One shaft carries everything that turns in a servo motor. Datum: mounting face z = 0, rearward positive.
- Output: 22 h6, tip z = −55; key 8 x 7 x 40; M6 thread 22 deep. Loads: 980 N radial at z = −27.5, 392 N axial, 14.3 N m.
- Stop for the customer's hub at z = −7.
- Seal for a 30 shaft, lip at z = 4.1.
- Bearing 30 x 16 from z = 10, fitted from the front, held both ways with a 30 x 1.5 circlip.
- Rotor core: bore 36, z = 36 to 86, with tabs 5.9 wide, 2 high; rings of 4 mm at both ends. All come from the rear.
- Brake hub: bore 25, z = 93 to 113, key 8 x 7 x 18, 25 x 1.2 circlip.
- Bearing 20 x 14 from z = 140.
- Encoder: 1:10 cone, 10 at z = 161, 12 long; M4 screw.
- 3,000 rpm; 20,000 a year.

Apart from the keys, every part slides on from one end or the other, so the diameters fall away from a single 40 mm collar at z = 26 to 32. The front bearing backs against its front face, the rotor's first ring against its rear face.

I turn it from C45, which can be hardened locally where the seal's lip runs, and grind the seats. The highest nominal bending is at the 22 mm shoulder: 980 × 20.5 mm = 20 N m, or 19 MPa, far below what C45 stands.

The seal's track is 29.9 rather than 30. The bearing then passes over it without scratching it, and tightens only on its own seat of 30.01.

All three keyways lie on one line, so they can be milled in one clamping. The way for the rotor's tabs is 6 wide and runs out at the rear end of the 36 mm seat, so the core can slide on. Grooves hold the circlips of front bearing and brake hub. Behind the 20 mm journal a 16 mm neck leads to the encoder's cone.

CAD program (OpenSCAD, mm):

```openscad
// Shaft.

$fn = 96;

eps = 0.01;

LEAD_IN = 0.5;
TRACK_D = 29.9;  // within the seal's 30 h11, and the bearing passes without touching it
END_WALL = 156.5;
FRONT_BEARING = [30, 62, 16, 40.4];  // 6206
FRONT_BEARING_Z = 10;
REAR_BEARING = [20, 47, 14, 28.6];  // 6204
REAR_BEARING_Z = 140;
JOURNAL_OVER = 0.01;
SHAFT_CLIP = [28.6, 1.6, 1.5, 3.5];
HUB_CLIP = [23.9, 1.3, 1.2, 3];
STACK_Z = 36;
TAB_WAY_W = 6;
TAB_WAY_DEPTH = 2.5;
BALANCE_T = 4;
SHAFT_D = 22;
SHAFT_OUT = 55;
SHOULDER_Z = -7;
KEY_W = 8;
KEY_H = 7;
KEY_L = 40;
KEY_DEPTH = 4;
KEY_Z = -33;
KEYWAY_W = KEY_W - 0.03;  // P9
END_THREAD = 6;
END_THREAD_L = 22;
COLLAR_D = 40;
CORE_SEAT_D = 36;
HUB_SEAT_D = 25;
NECK_D = 16;
// encoder cone 1:10
TAPER_Z = 161;
TAPER_L = 12;
TAPER_D = 10;
TAPER = 0.1;
TAIL_THREAD_L = 10;
HUB_Z = 93;
HUB_L = 20;
HUB_END_PLAY = 0.2;
HUB_KEY_L = 18;
FRONT_BEARING_END = FRONT_BEARING_Z + FRONT_BEARING[2];
COLLAR_END = STACK_Z - BALANCE_T;
HUB_END = HUB_Z + HUB_L + HUB_END_PLAY;
SHAFT_END = TAPER_Z + TAPER_L;

// A blind tapped hole from z = 0 down, with the drill's point.
module blind_hole(thread, depth, drill, drilled) {
    rotate_extrude()
        polygon([
            [0, eps], [thread / 2, eps], [thread / 2, -depth], [drill / 2, -depth],
            [drill / 2, -drilled], [0, -drilled - drill / 2 * tan(20)]
        ]);
}

// Half section from the tip to the tail, without the circlip grooves.
module shaft_outline() {
    out = SHAFT_D / 2;
    front = (FRONT_BEARING[0] + JOURNAL_OVER) / 2;
    collar = COLLAR_D / 2;
    core = CORE_SEAT_D / 2;
    hub = HUB_SEAT_D / 2;
    rear = (REAR_BEARING[0] + JOURNAL_OVER) / 2;
    neck = NECK_D / 2;
    c = LEAD_IN;
    track = TRACK_D / 2;
    tail = (TAPER_D - TAPER * TAPER_L) / 2;
    polygon([
        [0, -SHAFT_OUT],
        [out - 1, -SHAFT_OUT], [out, 1 - SHAFT_OUT], [out, SHOULDER_Z],
        [track - 0.8, SHOULDER_Z], [track, SHOULDER_Z + 2],
        [track, FRONT_BEARING_Z - SHAFT_CLIP[1]],
        [front, FRONT_BEARING_Z], [front, FRONT_BEARING_END],
        [collar, FRONT_BEARING_END], [collar, COLLAR_END],
        [core, COLLAR_END], [core, HUB_Z - 2], [core - c, HUB_Z],
        [hub, HUB_Z], [hub, REAR_BEARING_Z - c], [hub - c, REAR_BEARING_Z],
        [rear, REAR_BEARING_Z], [rear, END_WALL - 1], [rear - c, END_WALL],
        [neck, END_WALL], [neck, TAPER_Z],
        [TAPER_D / 2, TAPER_Z], [tail, SHAFT_END],
        [0, SHAFT_END]
    ]);
}

// A round-ended slot along the shaft, cut outwards from its floor.
module keyway(floor_y, middle, length, width) {
    translate([0, floor_y, middle])
        rotate([-90, 0, 0])
            linear_extrude(KEY_H)
                hull()
                    for (side = [-1, 1])
                        translate([0, side * (length - width) / 2])
                            circle(d = width);
}

// diameter, start, width
SHAFT_GROOVES = [
    [SHAFT_CLIP[0], FRONT_BEARING_Z - SHAFT_CLIP[1], SHAFT_CLIP[1]],
    [HUB_CLIP[0], HUB_END, HUB_CLIP[1]]
];
// floor, middle, length, width
KEYWAYS = [
    [SHAFT_D / 2 - KEY_DEPTH, KEY_Z, KEY_L, KEYWAY_W],
    [HUB_SEAT_D / 2 - KEY_DEPTH, HUB_Z + HUB_L / 2, HUB_KEY_L, KEYWAY_W],
    [CORE_SEAT_D / 2 - TAB_WAY_DEPTH, (STACK_Z - 3 + HUB_Z + TAB_WAY_W) / 2,
     HUB_Z + TAB_WAY_W - STACK_Z + 3, TAB_WAY_W]
];

module shaft() {
    difference() {
        rotate_extrude()
            difference() {
                shaft_outline();
                for (g = SHAFT_GROOVES)
                    translate([g[0] / 2, g[1]])
                        square([2, g[2]]);
            }
        for (k = KEYWAYS)
            keyway(k[0], k[1], k[2], k[3]);
        translate([0, 0, -SHAFT_OUT])
            rotate([180, 0, 0])
                blind_hole(END_THREAD, END_THREAD_L, 5, END_THREAD_L + 3);
        translate([0, 0, SHAFT_END])
            blind_hole(4, TAIL_THREAD_L, 3.3, TAIL_THREAD_L + 2);
    }
}

shaft();
```
